- First bone of a robot hand's middle finger. Datum: the centre of its base end, z toward the tip, palm at -y.
- It rolls on a knuckle with a round end of 7 mm radius, 14.5 wide, through 90 degrees. At z = 32 it carries the next bone, radius 6 and 14.5 wide, also through 90.
- At each joint a 1.2 mm steel tongue turns on a 2 mm pin through the centre. Crossed 0.4 mm cords run at x = ±3.3.
- One tendon passes through, 5.6 mm in front of the base centre and 4.6 in front of the far one. A second ends here and bends only the knuckle. Each pulls up to 88 N.
- Two 1.2 mm spring strands are fixed here, x = ±1.5, 4.4 behind the base centre. Two of 0.9 mm slide up to 7 mm, x = ±1.65, 3.9 behind the far centre.
- A 10 N push at the fingertip acts 82 mm from the datum.
- 10 a year.

The bone is mostly a junction of tendons, cords and springs, so it is powder-printed in PA12 and its ways are drilled.

In side view two round ends, 7 and 6 mm in radius, are joined by tangents. Each end has a 1.5 mm groove for the tongue. Heels at the back stop the joint straight. Toes on the palm side, set at 45 degrees, meet those of the next bone at 90.

The passing tendon runs in a 1.5 mm tunnel under 1.2 mm of nylon, with mouths rounded to R3. The second tendon ends under one of four 1.6 mm screws, which also hold the palm-side cords. Ending it near the base keeps it off the next joint.

The spring bores slope into a window in the back, which keeps the drilling short. The sliding strands run through 10 mm of bore and 1 mm into the window, so about 4 mm stay in after their 7 mm of travel.

CAD program (FreeCAD, mm):

```python
"""Middle proximal."""

import math
import FreeCAD as App
import Part
from FreeCAD import Vector


class Strand:
    """A pair of extensors: straight 1 x 7 strand of superelastic NiTi. Its seven wires bend each on its own, with a third of a solid wire's strain."""

    def __init__(self, bore, x, mouth):
        self.bore = bore
        self.x = x            # each side of the middle
        self.mouth = mouth    # its bores begin this far behind a centre


class Roll:
    """A rolling joint: two round bone ends of one radius, tied by crossed cords. It turns by half its flexion about each centre."""

    def __init__(self, r, width, flex, toe, axle, wire_y, strand):
        self.r = r
        self.width = width
        self.flex = flex        # whole flexion of the joint
        self.toe = toe          # length of its flexion stops, from the contact line of the closed joint; they reach past the tendons' pull
        self.axle = axle        # pin or screw at each centre
        self.wire_y = wire_y    # the extensors' distance behind the centres, at their mouths
        self.strand = strand


LIFTER, EXTENSOR = Strand(1.4, 1.5, 3), Strand(1.1, 1.65, 2.5)
MCP = Roll(7, 14.5, 90, 5.7, 2, 4.4, LIFTER)
PIP = Roll(6, 14.5, 90, 4.8, 2, 3.9, EXTENSOR)
PROXIMAL = 45                          # contact line to contact line
BASE_SCREW, HEAD_SCREW = 12.5, 11      # anchor screws, from the nearest contact line
WAIST = 0.5                            # a proximal phalanx is this much slimmer each side between its ends
TONGUE_T, TONGUE_RIM, TONGUE_PLAY = 1.2, 1.35, 0.15   # steel tongue between the two centres, and its play each side
TONGUE_FREE = 3                        # its grooves let it swing this much further than the bones' stops do
HEEL = 0.8                             # height of the extension stops behind a centre, as a share of the radius
LEAD_IN = 0.3
CORD_X = 3.3
GROOVE_W = 1
GROOVE_DEEP = 0.7
TENDON_D, LANE = 0.4, 1.2              # LANE: half width of the tendon's way over a bone end
TENDON_BORE, TENDON_ROOF, MOUTH = 1.5, 1.2, 0.5   # a tendon's tunnel, the wall over it, and its start behind a centre
BELL_R, BELL_W, BELL_ANGLE = 3, 1, 45  # each mouth is rounded through all of the tendon's bend
WIRE_DIP = 2.2                         # the extensors' room to bend
HEAD_SLOPE = 7
BASE_SLOPE = 9
FAST_L = 5.5
SLIDE_L = 11.5
WINDOW_W, WINDOW_Y, WINDOW_Z = 4.6, 1.7, (8, 12.5)   # in the back of a proximal phalanx, from its two centres: the bores end in it
ANCHOR_PILOT = 1.2
ANCHOR_SEAT = 3.4
ANCHOR_SINK = 0.3
HERE = App.Placement()


def sin(a):
    return math.sin(math.radians(a))


def cos(a):
    return math.cos(math.radians(a))


def tan(a):
    return math.tan(math.radians(a))


def point(frame, x=0, y=0, z=0):
    return frame.multVec(Vector(x, y, z))


def way(frame, x=0, y=0, z=0):
    return frame.Rotation.multVec(Vector(x, y, z)).normalize()


def block(x, y, z, at=HERE):
    """A box between limits."""
    box = Part.makeBox(abs(x[1] - x[0]), abs(y[1] - y[0]), abs(z[1] - z[0]), Vector(min(x), min(y), min(z)))
    return box.transformed(at.toMatrix())


def rod(a, b, d, at=HERE):
    """A bore from a to b."""
    a, b = point(at, *a), point(at, *b)
    return Part.makeCylinder(d / 2, (b - a).Length, a, b - a)


def lead_in(mouth, inward, d, size=LEAD_IN):
    return Part.makeCone(d / 2 + size, d / 2 - 0.1, size + 0.1, Vector(*mouth), Vector(*inward))


def across(sketch, x0, x1, at=HERE):
    """Extrudes a side profile (y, z) from x0 to x1."""
    side = App.Placement(Vector(x0, 0, 0), App.Rotation(Vector(1, 1, 1), 120))
    return sketch.transformed((at * side).toMatrix()).extrude(way(at, x=1) * (x1 - x0))


def through(sketch, y0, y1, at=HERE):
    """Extrudes a front profile (x, z) from y0 to y1."""
    front = App.Placement(Vector(0, y0, 0), App.Rotation(Vector(1, 0, 0), 90))
    return sketch.transformed((at * front).toMatrix()).extrude(way(at, y=1) * (y1 - y0))


def polyline(*corners):
    return Part.makePolygon([Vector(x, y, 0) for x, y in corners])


def polygon(*corners):
    return Part.Face(polyline(*corners, corners[0]))


def mirrored(*right):
    """A symmetric outline from its right half."""
    return polygon(*right, *[(-x, z) for x, z in reversed(right)])


def stadium(a, ra, b, rb):
    """Two circles and their outer tangents."""
    a, b = Vector(*a, 0), Vector(*b, 0)
    heading = math.degrees(math.atan2((b - a).y, (b - a).x))
    open_by = math.degrees(math.acos((ra - rb) / (b - a).Length))

    def on(centre, r, angle):
        return centre + Vector(r * cos(heading + angle), r * sin(heading + angle), 0)

    return Part.Face(Part.Wire([
        Part.Arc(on(a, ra, open_by), on(a, ra, 180), on(a, ra, -open_by)).toShape(),
        Part.LineSegment(on(a, ra, -open_by), on(b, rb, -open_by)).toShape(),
        Part.Arc(on(b, rb, -open_by), on(b, rb, 0), on(b, rb, open_by)).toShape(),
        Part.LineSegment(on(b, rb, open_by), on(a, ra, open_by)).toShape(),
    ]))


def cut_all(bone, tools):
    for tool in tools:
        bone = bone.cut(tool)
    return bone


BASE_END = App.Placement(Vector(0, 0, 0), App.Rotation(Vector(0, 1, 0), 180))    # a bone's origin is the centre of its base; in an end's frame z points out of the bone


def tongue_r(j):
    return j.axle / 2 + TONGUE_RIM


def lands(j):
    """A bone end's two outer rolling faces, beyond the cords' grooves."""
    return [(side * (CORD_X + GROOVE_W / 2), side * j.width / 2) for side in (-1, 1)]


def toes(j, at):
    """The flexion stops: flats that run on from the rolling faces, and lie on those of the other bone when the joint is closed"""
    bent = at * App.Placement(Vector(0, 0, 0), App.Rotation(Vector(1, 0, 0), j.flex / 2))
    return [block(x, (-j.toe, 0), (j.r / 2, j.r), bent) for x in lands(j)]


def roll_end(bone, j, at, tie):
    """Two heels that stop the joint straight, and two toes that stop it bent; a groove for the tongue; ways for tendon, wires and cords."""
    rim, half, far, slot, strand = tongue_r(j) + 0.1, j.flex / 2 + TONGUE_FREE, 2 * j.r, TONGUE_T / 2 + TONGUE_PLAY, j.strand
    heels = [block(x, (0, HEEL * j.r), (0, j.r), at) for x in lands(j)]
    for stop in heels + toes(j, at):
        bone = bone.fuse(stop).removeSplitter()

    hub = Part.Face(Part.Wire(Part.makeCircle(rim + 0.05, Vector(0, -0.2, 0))))
    swing = polygon((0, 0), (far, 0), (far, far), (-far * sin(half) - rim * cos(half), far * cos(half) - rim * sin(half)), (-rim * cos(half), -rim * sin(half)))
    groove = across(hub, -slot, slot, at).fuse(across(swing, -slot, slot, at)).removeSplitter()
    floor, wide = j.wire_y - strand.bore / 2 - 0.1, strand.x + strand.bore / 2 + 0.05
    tools = [
        groove,
        through(mirrored((slot - 0.1, j.r - 1.4), (slot + LEAD_IN + 0.1, j.r + 0.1)), -rim, rim, at),   # lead-in for the tongue
        block((-LANE, LANE), (-far, TENDON_ROOF + TENDON_BORE + 0.1 - j.r), (-MOUTH, far), at),
        across(polygon((floor, -strand.mouth), (floor - WIRE_DIP, j.r + 0.1), (far, far), (far, -strand.mouth)), -wide, wide, at),
    ]

    r = j.r - GROOVE_DEEP
    arc = Part.Arc(Vector(-r, 0, 0), Vector(0, r, 0), Vector(r, 0, 0)).toShape()
    rest = polyline((r, 0), (r, -tie), (far, -tie), (far, far), (-far, far), (-far, -tie), (-r, -tie), (-r, 0))
    track = Part.Face(Part.Wire([arc] + rest.Edges))
    for x in (-CORD_X, CORD_X):
        tools.append(across(track, x - GROOVE_W / 2, x + GROOVE_W / 2, at))
        tools.append(rod((x, -far, -tie), (x, far, -tie), ANCHOR_PILOT, at))
    return cut_all(bone, tools).removeSplitter()


def pin_hole(j, z=0):
    hole = [rod((-j.width, 0, z), (j.width, 0, z), j.axle)]
    return hole + [lead_in((side * j.width / 2, 0, z), (-side, 0, 0), j.axle) for side in (-1, 1)]


def bores(ways):
    """Bores (from, to, diameter), a little past the first mouth."""
    return [rod(a - (b - a).normalize() * 0.3, b, d) for a, b, d in ways]


def wire_ways(j, at, slope, length):
    """The two extensors' bores in a bone end, from their mouths."""
    def spot(side, deep):
        return point(at, side * j.strand.x, j.wire_y - deep * tan(slope), -j.strand.mouth - deep)

    return [(spot(side, 0), spot(side, length), j.strand.bore) for side in (-1, 1)]


def tunnel_mouth(j, at):
    return point(at, 0, TENDON_ROOF + TENDON_BORE / 2 - j.r, -MOUTH)


def bell(roof, outward):
    """Rounds the roof of a tunnel at a mouth; the roof lies toward -y."""
    run, rise = BELL_R * sin(BELL_ANGLE), BELL_R * (1 - cos(BELL_ANGLE))
    start, end = (0.05, -run), (0.05 - rise, 0)
    middle = (0.05 - BELL_R * (1 - cos(BELL_ANGLE / 2)), BELL_R * sin(BELL_ANGLE / 2) - run)
    arc = Part.Arc(Vector(*start, 0), Vector(*middle, 0), Vector(*end, 0)).toShape()
    rest = polyline(end, (end[0] - 0.5 * sin(BELL_ANGLE), 0.5 * cos(BELL_ANGLE)), (0.5, 0.4), (0.5, -run), start)
    sketch = Part.Face(Part.Wire([arc] + rest.Edges))
    y = Vector(0, 1, 0)
    at = App.Placement(roof, App.Rotation(y.cross(outward), y, outward, "ZXY"))
    return across(sketch, -BELL_W / 2, BELL_W / 2, at)


def tunnel(a, b, d):
    """A tendon's tunnel from a to b, with a bell mouth at both ends."""
    along = (b - a).normalize()
    roof = along.cross(Vector(1, 0, 0)) * math.copysign(d / 2, -along.z)
    return [
        rod(a - along * 0.3, b + along * 0.3, d),
        bell(a + roof, along * -1),
        bell(b + roof, along),
    ]


def centres(base, head, length):
    return length - base.r - head.r


def seat_y(base, head, length, z):
    """Where an anchor screw's head bears on the tapering palm face."""
    return ANCHOR_SINK - (base.r + (head.r - base.r) * z / centres(base, head, length))


def proximal_anchors():
    zs = (BASE_SCREW - MCP.r, PROXIMAL - HEAD_SCREW - MCP.r)
    return [(x, seat_y(MCP, PIP, PROXIMAL, z), z) for z in zs for x in (-CORD_X, CORD_X)]


def proximal_widths():
    d, w = centres(MCP, PIP, PROXIMAL), MCP.width / 2
    return [(w, -MCP.r - 1), (w, 3), (w - WAIST, 7), (w - WAIST, d - 7), (w, d - 3), (w, d + PIP.r + 1)]


d, anchors = centres(MCP, PIP, PROXIMAL), proximal_anchors()
HEAD_END = App.Placement(Vector(0, 0, d), App.Rotation())


def proximal_wires():
    """The MCP's pair, which is fixed here, and the sliding ends of the pair for PIP and DIP."""
    return wire_ways(MCP, BASE_END, BASE_SLOPE, FAST_L) + wire_ways(PIP, HEAD_END, HEAD_SLOPE, SLIDE_L)


p = across(stadium((0, 0), MCP.r, (0, d), PIP.r), -MCP.width, MCP.width)
p = p.common(through(mirrored(*proximal_widths()), -10, 10))
p = roll_end(p, MCP, BASE_END, anchors[0][2])
p = roll_end(p, PIP, HEAD_END, d - anchors[2][2])
p = cut_all(p, tunnel(tunnel_mouth(MCP, BASE_END), tunnel_mouth(PIP, HEAD_END), TENDON_BORE))
p = p.cut(block((-WINDOW_W / 2, WINDOW_W / 2), (WINDOW_Y, 10), (WINDOW_Z[0], d - WINDOW_Z[1])))
p = cut_all(p, bores(proximal_wires()))
p = p.cut(through(polygon((0, -MCP.r), (CORD_X / 2 + 0.4, -MCP.r), (CORD_X + 0.4, anchors[1][2]), (CORD_X - 0.7, anchors[1][2])), -10, anchors[1][1] + TENDON_D))   # the lumbrical's way to its screw
p = cut_all(p, [rod((x, y, z), (x, y - 3, z), ANCHOR_SEAT) for x, y, z in anchors])
p = cut_all(p, pin_hole(MCP) + pin_hole(PIP, d))

result = p.removeSplitter()
Part.show(result)
```
